A small winch must slip at 7.5 N m before its tether or gear is overloaded. Its gear turns a loose hub, 26 mm across, which is gripped from both sides through friction washers of 25 × 10.5 × 1.5 mm; the part wanted here backs each washer and passes its share of the torque to the shaft. The shaft's end is 10 mm across with two flats 8 mm apart, and begins at a 12 mm shoulder with a 0.3 mm chamfer. Its last 15 mm are threaded M10 for the nut, and the thread runs 1 mm in under the outer plate. A nut and spring press the stack against that shoulder with 1,150 N. It sits in a dry hull near the sea. Two go into each winch, 40 a year.

The plate must turn with the shaft yet slide along it as the nut is set. A disc with a two-flat hole does both: 25 mm across like the washer, with a hole of 10.2 mm and 8.2 across the flats.

It is laser-cut from 3 mm stainless 316, tumbled and passivated, so it needs no plating that the friction washer could suffer from.

Each plate passes 3.75 N m. The loaded half of each flat is 3 × 3 mm and pushes about 2 mm off centre: 3,750 / (2 × 2) = 940 N, or 104 MPa on average, about half of yield; the outer edge sees about twice that and may bed in a little. The outer plate has only 2 mm of whole flat, since its last millimetre lies on the thread: 940 / (3 × 2) = 157 MPa, three quarters of yield, and some 310 MPa at the edge, which will bed in. To give that plate its full 3 mm, the shaft should be 2 mm longer, with a 2 mm washer between plate and spring; its thread stays 15 mm, short run-out included, and then starts 1 mm clear of the plate. A shorter thread alone won't do: the nut stands only 1.3 mm off the plate, and the run-out takes about 1.9 mm. The thickness also resists dishing, since the washer presses some 3.7 mm outside the shoulder: 1,150 × 3.7 over a 36 mm circumference gives about 80 MPa.

The part in FreeCAD (millimetres):

```python
"""Clutch plate. Two of them grip the gear's hub between linings. The nut is set to 1150 N, at which the drum slips at 7.5 N m, a quarter over the gear motor's rated 6 N m."""

import math

import FreeCAD as App
import Part
from FreeCAD import Vector

STUB_D = 10
STUB_FLATS = 8
CLUTCH_D = 25
CLUTCH_T = 3

r = (STUB_D + 0.2) / 2
y = (STUB_FLATS + 0.2) / 2
x = math.sqrt(r**2 - y**2)
hole = Part.Wire([
    Part.LineSegment(Vector(-x, -y, 0), Vector(x, -y, 0)).toShape(),
    Part.Arc(Vector(x, -y, 0), Vector(r, 0, 0), Vector(x, y, 0)).toShape(),
    Part.LineSegment(Vector(x, y, 0), Vector(-x, y, 0)).toShape(),
    Part.Arc(Vector(-x, y, 0), Vector(-r, 0, 0), Vector(-x, -y, 0)).toShape(),
])

plate = Part.makeCylinder(CLUTCH_D / 2, CLUTCH_T)
plate = plate.cut(Part.Face(hole).extrude(Vector(0, 0, CLUTCH_T)))

result = plate
Part.show(result)
```
